On each side of a delivery robot a swinging beam shares the weight between a hub motor ahead of its pivot and a castor behind it; one design should serve both sides, 6,000 a year. From the pivot axis (y rearward, z up, x across from the beam's middle), it turns on a 10 mm pin in two flanged bushes, 12 mm outside, 10 long with 1 mm flanges, between supports 37.6 mm apart. The motor's 16 mm axle, with level flats 12 apart and 35 long, lies at y -94, z -4.5, and a plate below clamps it with M5 screws at x ±9, 15 mm ahead of and behind the axle, tightened to 2.5 N m; the castor's plate lies on top at z 10, with M5 screws at x ±9, y -16 and 35, and a damper's M6 stud enters the inner flank at y -118, z 0, pushing or pulling with 800 N at 9 mm out from that flank, while the motor's peak torque is 15 N m.

All the interfaces lie on flat faces of one straight beam, so I saw it from 35 × 20 flat bar of 6061-T6 and mill and drill the rest. With both bush flanges it measures 37 mm between the supports.

The axle goes into a slot 16.1 mm wide, open from below, which leaves 8.5 mm of bar above it. The slot is 11.5 mm deep, so the flats stand out by 0.5 mm and the clamp plate squeezes the axle and not the bar. This is the weakest section: 800 N at 32 mm from the slot's rear edge gives 25.6 N m and 61 MPa, or about 96 MPa with the motor's peak torque added. The clamp screws bend it too: at 2.5 N m each pulls with about 2.5 kN, and the two on one side, 9.7 mm from the edge of the axle's flat, give 48.5 N m and 115 MPa. The damper's force, 26.5 mm from the beam's middle, adds 21 N m of twist and 30 MPa of shear. All at once that comes to about 217 MPa, against a yield strength of 240 MPa. At 5.5 N m, usual for an M5 screw of class 8.8, the clamp alone would reach 253 MPa and bend the bar for good, so the screws are tightened crosswise to 2.5 N m and no further.

Clamp screws pass through 5.5 mm holes from the top. The castor plate's threads are blind, 12.5 mm deep. The damper's hole goes right through and is threaded from both flanks, so the same piece fits left and right.

The part in build123d (millimetres):

```python
"""Rocker."""

from functools import cache
from build123d import *

SIDES = (-1, 1)
CLEAR = {3: 3.4, 4: 4.5, 5: 5.5, 6: 6.6, 8: 9}  # ISO 273 clearance holes, medium
WING_Z = 97
WHEEL_D = 165
AXLE_D = 16
AXLE_FLATS = 12
AXLE_Z = WHEEL_D / 2
ROCKER_W = 35
ROCKER_H = 20
ROCKER_ENDS = (-30, 138)
PIVOT_Y, PIVOT_Z = 94, WING_Z - ROCKER_H / 2  # behind the axle: downhill and under braking the body leans on the front castors, and the tyres keep their load
BUSH_D = 12
ARM_SCREW_Y = (129, 78)
CLAMP_PITCH = (18, 30)
CLAMP_SLOT = AXLE_D + 0.1
DAMPER_Y = -24
DAMPER_PIN_M = 6
X, Y, Z = Vector(1, 0, 0), Vector(0, 1, 0), Vector(0, 0, 1)
UP, DOWN = (Align.CENTER, Align.CENTER, Align.MIN), (Align.CENTER, Align.CENTER, Align.MAX)
CUT = Mode.SUBTRACT


def at(point, way=Z, across=None):
    """A place whose z points along way."""
    way = Vector(way)
    return Location(Plane(point, x_dir=across if across is not None else (Y if abs(way.X) > 0.9 else X), z_dir=way))


def grid(a, b):
    return [(s * a / 2, t * b / 2) for s in SIDES for t in SIDES]


def block(xs, ys, zs, mode=Mode.ADD):
    with Locations((sum(xs) / 2, sum(ys) / 2, sum(zs) / 2)):
        Box(abs(xs[1] - xs[0]), abs(ys[1] - ys[0]), abs(zs[1] - zs[0]), mode=mode)


def pins(points, way, d, length, mode=Mode.ADD, end_d=None):
    """Cylinders, or cones that end in end_d, from each point along way."""
    with Locations(*[at(p, way) for p in points]):
        if end_d is None:
            Cylinder(d / 2, length, align=UP, mode=mode)
        else:
            Cone(d / 2, end_d / 2, length, align=UP, mode=mode)


def holes(points, way, d, depth, end_d=None):
    pins(points, way, d, depth, CUT, end_d)


def level(points, z):
    return [(x, y, z) for x, y in points]


TAP_DRILL = {3: 2.5, 4: 3.3, 5: 4.2, 6: 5, 8: 6.8}
EDGE = 0.5  # chamfer of turned and milled pieces


def blind_depths(m):
    """Depth of the thread, and of the tap drill's full diameter."""
    return 2.5 * m, 3 * m + 1


def blind_threads(points, way, m):
    thread, drilled = blind_depths(m)
    holes(points, way, m, thread)
    holes(points, way, TAP_DRILL[m], drilled)


ARM_SCREWS = [(s * CLAMP_PITCH[0] / 2, y - PIVOT_Y) for s in SIDES for y in ARM_SCREW_Y]  # from the pivot
CLAMP_SCREWS = [(u, v - PIVOT_Y) for u, v in grid(*CLAMP_PITCH)]
AXLE_SEAT = AXLE_Z + AXLE_FLATS / 2 - PIVOT_Z  # the axle stands 0.5 out of its slot


@cache
def make_rocker():
    """A bar about its pivot: the hub motor's axle lies in a slot ahead of it, the castor arm on its rear end."""
    with BuildPart() as rocker:
        block((-ROCKER_W / 2, ROCKER_W / 2), [y - PIVOT_Y for y in ROCKER_ENDS], (-ROCKER_H / 2, ROCKER_H / 2))
        with Locations((0, -PIVOT_Y, AXLE_SEAT)):
            Box(ROCKER_W, CLAMP_SLOT, AXLE_FLATS, align=DOWN, mode=CUT)
        chamfer(rocker.edges().filter_by(Axis.X).group_by(Axis.Z)[0].sort_by(Axis.Y)[1:3], EDGE)
        holes([(-ROCKER_W, 0, 0)], X, BUSH_D, 2 * ROCKER_W)
        chamfer(rocker.edges().filter_by(GeomType.CIRCLE), EDGE)
        holes(level(CLAMP_SCREWS, ROCKER_H / 2), -Z, CLEAR[5], ROCKER_H)
        blind_threads(level(ARM_SCREWS, ROCKER_H / 2), -Z, 5)
        holes([(-ROCKER_W / 2, DAMPER_Y - PIVOT_Y, 0)], X, TAP_DRILL[DAMPER_PIN_M], ROCKER_W)
        for s in SIDES:  # the damper's stud goes in from the inner side
            holes([(s * ROCKER_W / 2, DAMPER_Y - PIVOT_Y, 0)], X * -s, DAMPER_PIN_M, blind_depths(DAMPER_PIN_M)[0])
    return rocker.part


result = make_rocker()
```
